- Purpose: hold a wooden grip in front of a hot cooker lid, with at least 40 mm for the fingers behind it.
- Datum: the lid's axis, y to the front; z = 0 at mid-height of the steel band round the lid.
- Band: outer radius 332.8 mm, 30 mm high. Two M8 studs stand out radially by 15 mm, 16° to each side of the front. The part must go on from the front over both at once.
- Grip: 280 mm long, 40 mm high, 24 mm thick, its flat back at y = 392. Two M5 screws at x = ±45, z = 0 reach 4.8 mm behind that back.
- Lifting the lid takes up to 80 N at the grip.
- Outdoors, 2,000 a year.

The grip's back stands 392 − 333 = 59 mm off the band. The bow's flat behind it takes 5 mm of that and leaves 54 mm for the fingers, so knuckles clear the hot steel. A single strip bridges that gap: two feet rolled to the band, two arms, and a flat front for the grip.

Strength doesn't set the thickness. At 80 N each arm, 25 mm high, bends edgewise to only 6 MPa. The screws do: 4.76 mm plate gives M5 about six threads, and uses all the length that the screws offer. Coated S235 is enough.

The studs splay by 32°, so over their 15 mm they drift 4.2 mm sideways as the bow goes on. Each foot has a slot 13.5 x 9 mm, set 2.3 mm outward of the stud, which lets the bow pass straight on.

The blank is laser-cut. The feet are rolled and bent before the two middle bends, while they can still be reached, and the M5 holes are tapped last.

The model, in CadQuery:

```python
"""Handle bow."""

from math import asin, atan, cos, degrees, hypot, radians, sin
import cadquery as cq

plate_t = 4.76
lead_flat = 6.5  # between a rolled length and a bend
band_r = 328
foot_end = 2.5
bow_stud = 16
band_out = band_r + plate_t
bow_x, bow_y, bow_h, bow_slot = 70, 392, 25, (13.5, 9)
handle_screws = 90


def polar(r, angle):
    return r * sin(radians(angle)), r * cos(radians(angle))


def radial(r, angle):
    """A plane on a hoop, with its z axis pointing outward."""
    across, up = polar(1, angle)
    return cq.Plane(origin=(r * across, r * up, 0), xDir=(up, -across, 0), normal=(across, up, 0))


def leave_hoop(r, x, t):
    """Where a strip rolled to radius r bends out into an arm at x: the angle, and the arm's first y."""
    bend = 2.2 * t
    angle = degrees(asin((x + bend) / hypot(r + bend, lead_flat)) + atan(lead_flat / (r + bend)))
    return angle, polar(r + bend, angle)[1] + polar(lead_flat, angle)[0]


bow_bend = 1.5 * plate_t
end = bow_stud + 1 + foot_end
angle, arm_y = leave_hoop(band_out + plate_t / 2, bow_x, plate_t)
reach = bow_y - plate_t / 2 - bow_bend
foot_top = band_out + plate_t
arm_in, arm_out = bow_x - plate_t / 2, bow_x + plate_t / 2
flat_x, flat_y = -lead_flat * cos(radians(angle)), lead_flat * sin(radians(angle))
top_x, top_y = polar(foot_top, angle)


def handle_bow_blank():
    half = (
        cq.Workplane("XY")
        .moveTo(*polar(band_out, end))
        .threePointArc(polar(band_out, (end + angle) / 2), polar(band_out, angle))
        .line(flat_x, flat_y)
        .tangentArcPoint((arm_in, arm_y), relative=False)
        .lineTo(arm_in, reach)
        .tangentArcPoint((bow_x - bow_bend, bow_y - plate_t), relative=False)
        .lineTo(0, bow_y - plate_t)
        .lineTo(0, bow_y)
        .lineTo(bow_x - bow_bend, bow_y)
        .tangentArcPoint((arm_out, reach), relative=False)
        .lineTo(arm_out, arm_y)
        .tangentArcPoint((top_x + flat_x, top_y + flat_y), relative=False)
        .lineTo(top_x, top_y)
        .threePointArc(polar(foot_top, (end + angle) / 2), polar(foot_top, end))
        .close()
        .extrude(bow_h / 2, both=True)
    )
    slot_angle = bow_stud + degrees((bow_slot[0] - bow_slot[1]) / 2 / band_out)
    slot = cq.Workplane(radial(band_out, slot_angle)).slot2D(*bow_slot).extrude(2 * plate_t, both=True)
    return half.cut(slot).mirror("YZ", union=True)


bow_taps = (
    cq.Workplane("XZ", origin=(0, bow_y, 0))
    .pushPoints([(hand * handle_screws / 2, 0) for hand in (1, -1)])
    .circle(2.5)
    .extrude(2 * plate_t)
)

result = handle_bow_blank().cut(bow_taps)
```
